The front wheels of a medical cart show their hubs and retaining clips. A cover on the outer side hides them, yet service staff must get it off to remove the wheel.

Depths are measured inward from the tyre's outer side; the rim's edge round the recess stands 0.5 mm out from it:
- Recess 136.6 mm across, 3 mm deep
- Then a bore of 126 mm down to 12 mm, opening behind that edge to 128 mm
- Wheel web at 18 mm
- Axle end, 20 mm across, at 5 mm

Requirements:
- No visible fastening
- It stays on over door sills and comes off with a flat blade
- It may stand out by 5 mm at most, as it adds to the cart's width
- 300 a year, two per cart

The bore's rear edge, 12 mm down, is a ready-made catch. Three fingers, each 26 mm wide, 2 mm thick and 12 mm long, reach through the bore and snap behind it. Their barbs measure 126.9 mm across, so each finger bends in by 0.45 mm. As the finger is curved across its width, that strains it by about 2%, which PA12 takes the few times a disc comes off. The barb's holding face leans 35° to the axis, so it slides out again when prised. A notch 8 mm wide in the edge takes the blade.

The disc is 136 mm across, with 0.3 mm of room all round. It is a shallow dome 3 mm thick at the centre; its underside clears the axle end by 6 mm, and its crown stands 4 mm proud of the tyre.

Undercut barbs would need a mould with moving parts. At 300 a year, powder printing makes them without tooling, and paint closes the grainy surface.

CAD program (CadQuery, mm):

```python
"""Hub disc. A blade in its notch prises it off, for the circlip.

Origin on the floor of the wheel's recess, 3 mm inside the tyre's outer side; z points outward.
"""

from math import radians, tan
import cadquery as cq

FAR = 700  # reach of a trimming cut
DISC_D = 136
RIM_LEDGE, RIM_CATCH, CATCH_ANGLE, FINGER, PRY_NOTCH = 126, 9, 35, (26, 2, 12), (8, 2)  # three fingers of the hub disc snap behind the rim's ledge


def dome():
    r = DISC_D / 2
    return (
        cq.Workplane("XZ")
        .moveTo(r, 3.5)
        .radiusArc((0, 7), -660)
        .lineTo(0, 4)
        .lineTo(r - 6, 1)
        .lineTo(r - 6, 0)
        .lineTo(r, 0)
        .close()
        .revolve(360, (0, 0), (0, 1))
    )


r, (width, t, length), (notch_w, notch), d, barb = DISC_D / 2, FINGER, PRY_NOTCH, RIM_LEDGE - 0.4, 0.65
catch = 0.25 - RIM_CATCH
fingers = (
    cq.Workplane("XZ")
    .polyline([
        (d / 2 - t, 2),
        (d / 2, 2),
        (d / 2, catch),
        (d / 2 + barb, catch - barb / tan(radians(CATCH_ANGLE))),
        (d / 2 - 0.4, -length),
        (d / 2 - t, -length),
    ])
    .close()
    .revolve(360, (0, 0), (0, 1))
    .intersect(
        cq.Workplane("XY", origin=(0, 0, 2))
        .polarArray(d / 2, 0, 360, 3)
        .rect(12, width)
        .extrude(-FAR)
    )
)
disc = (
    dome()
    .union(fingers)
    .cut(cq.Workplane("XY").center(-r, 0).rect(2 * notch, notch_w).extrude(FAR))
    .cut(cq.Workplane("XY").center(-r, 0).rect(8 * notch, notch_w).extrude(1.5))
)

result = disc
```
